- Job: insulate and shape the coil ends at the rear of a servo motor's stator, hold the terminal pins and support a connection board.
- Datum: rear face of the steel stack, z = 0, with 0° through a tooth.
- Stack: bore 20 mm; twelve teeth 2.8 mm wide, from radius 10.95 to 15.65. The slots open into the bore through mouths 1.4 mm wide, between tooth tips 0.55 mm thick at the edge.
- Coils: needle wound over each tooth on two layers of 0.125 mm film; 1.0 mm thick at radius 11.05, 2.2 mm at 15.45.
- Pins: twelve, 0.6 mm with a 0.69 mm knurl, at radius 16.35 on the tooth centrelines. They are soldered to the board.
- Board: 34.6 mm across, underside at z = 4.5, clear of the coils.
- Phase contacts: three tails, 0.5 mm wide, cross the outer wall under the board, from z = 3.7 to 4.5, at about 83°, 94° and 106°.
- Room: housing bore 36 mm; nothing inside the stack's bore.
- About 125 °C in service, potted in epoxy.
- 50,000 a year.

Soldering heats the pins a millimetre from the plastic, and the winding runs at about 125 °C. PPS-GF40 stands both and fills thin walls. The part is moulded with its flat underside as the parting face, gated into the outer wall.

Each tooth gets a saddle 0.8 mm high with 0.5 mm rounded edges, so film and wire turn without a sharp corner. With the film, the coils reach z = 3.25 at the outside and 2.1 at the inside. The outer wall is 3.5 mm high and the inner cheeks 2.6 mm, so no turn slips over either.

The wall is about 1.6 mm thick behind each tooth. That leaves room for a 0.6 mm hole, 1.6 mm deep, in which the knurl bites. Six rests between the pins rise to 4.5 mm and hold the board 1.2 mm over the coils. The phase contacts' tails pass 0.2 mm over the wall and 1.1 mm beside the nearest rest. The bore is 20.3 mm, just behind the stack's own.

The model, in CadQuery:

```python
"""Rear insulator."""

import math
import cadquery as cq

SLOTS = 12
STATOR_BORE = 20
TOOTH_W, TOOTH_FROM, TOOTH_TO, TIP_T, SLOT_GAP, SLOT_R = 2.8, 10.95, 15.65, 0.55, 1.4, 0.2
REAR_INSULATOR_D = 34.6
INSULATOR_BORE = 20.3
SADDLE_T, SADDLE_R, CHEEK_H, INSULATOR_WALL_H, INSULATOR_H = 0.8, 0.5, 2.6, 3.5, 4.5  # heights over the stack
TERMINAL_D = 0.6
TERMINAL_R = 16.35
TERMINAL_GRIP = 1.6


def slot_side():
    """One flank of a slot that lies along +x: mouth, tooth tip, tooth, and the middle of the slot's bottom."""
    half, mouth = math.radians(180 / SLOTS), math.sqrt((STATOR_BORE / 2) ** 2 - (SLOT_GAP / 2) ** 2)
    c, s = math.cos(half), math.sin(half)
    tooth = [(r * c + TOOTH_W / 2 * s, r * s - TOOTH_W / 2 * c) for r in (TOOTH_FROM, TOOTH_TO)]
    return [(mouth - 1, SLOT_GAP / 2), (mouth + TIP_T, SLOT_GAP / 2), *tooth, (TOOTH_TO / c, 0)]


def slot_outline():
    side = slot_side()
    return side + [(x, -y) for x, y in side[-2::-1]]


def corner_d(flat_r):
    """Diameter over the corners of a polygon with one flat per tooth."""
    return 2 * flat_r / math.cos(math.pi / SLOTS)


def insulator(outer):
    """A rounded saddle on each tooth, between an outer wall and a cheek that both stand higher than the coil."""
    turned = cq.Workplane("XY").transformed(rotate=(0, 0, 180 / SLOTS))
    inside = (
        turned.polygon(SLOTS, corner_d(TOOTH_TO))
        .workplane(offset=INSULATOR_WALL_H)
        .polygon(SLOTS, corner_d(TOOTH_TO + INSULATOR_WALL_H * math.tan(math.radians(0.6))))
        .loft(ruled=True)
    )
    former = cq.Workplane("XY").circle(outer / 2).extrude(INSULATOR_WALL_H, taper=0.6).cut(inside)

    slot = (
        cq.Workplane("XY")
        .polyline(slot_outline())
        .close()
        .extrude(CHEEK_H)
        .edges("|Z")
        .filter(lambda e: e.Center().x > STATOR_BORE / 2 and abs(e.Center().y) > 0.01)
        .fillet(SLOT_R)
    )
    # cheeks
    cheeks = (
        cq.Workplane("XY")
        .transformed(rotate=(0, 0, 180 / SLOTS))
        .polygon(SLOTS, corner_d(TOOTH_FROM))
        .extrude(CHEEK_H)
        .cut(cq.Workplane("XY").circle(INSULATOR_BORE / 2).extrude(CHEEK_H))
    )
    for k in range(SLOTS):
        cheeks = cheeks.cut(slot.rotate((0, 0, 0), (0, 0, 1), (k + 0.5) * 360 / SLOTS))
    former = former.union(cheeks)

    saddle = (
        cq.Workplane("YZ", origin=(TOOTH_FROM, 0, 0))
        .rect(TOOTH_W, SADDLE_T, centered=(True, False))
        .extrude(TOOTH_TO - TOOTH_FROM + 0.2)
        .edges("|X and >Z")
        .fillet(SADDLE_R)
    )
    for k in range(SLOTS):
        former = former.union(saddle.rotate((0, 0, 0), (0, 0, 1), k * 360 / SLOTS))
    return former


def make_rear_insulator():
    """The saddles, cheeks and outer wall, with seats for the terminal pins, and rests that hold the connection board 1.2 over the coils."""
    rests = (
        cq.Workplane("XY", origin=(0, 0, INSULATOR_WALL_H))
        .polarArray(REAR_INSULATOR_D / 2 - 0.55, 180 / SLOTS, 360, SLOTS // 2)
        .rect(0.9, 1.6)
        .extrude(INSULATOR_H - INSULATOR_WALL_H)
    )
    seats = (
        cq.Workplane("XY", origin=(0, 0, INSULATOR_WALL_H))
        .polarArray(TERMINAL_R, 0, 360, SLOTS)
        .circle(TERMINAL_D / 2)
        .extrude(-TERMINAL_GRIP)
    )
    return insulator(REAR_INSULATOR_D).union(rests).cut(seats)


result = make_rear_insulator()
```
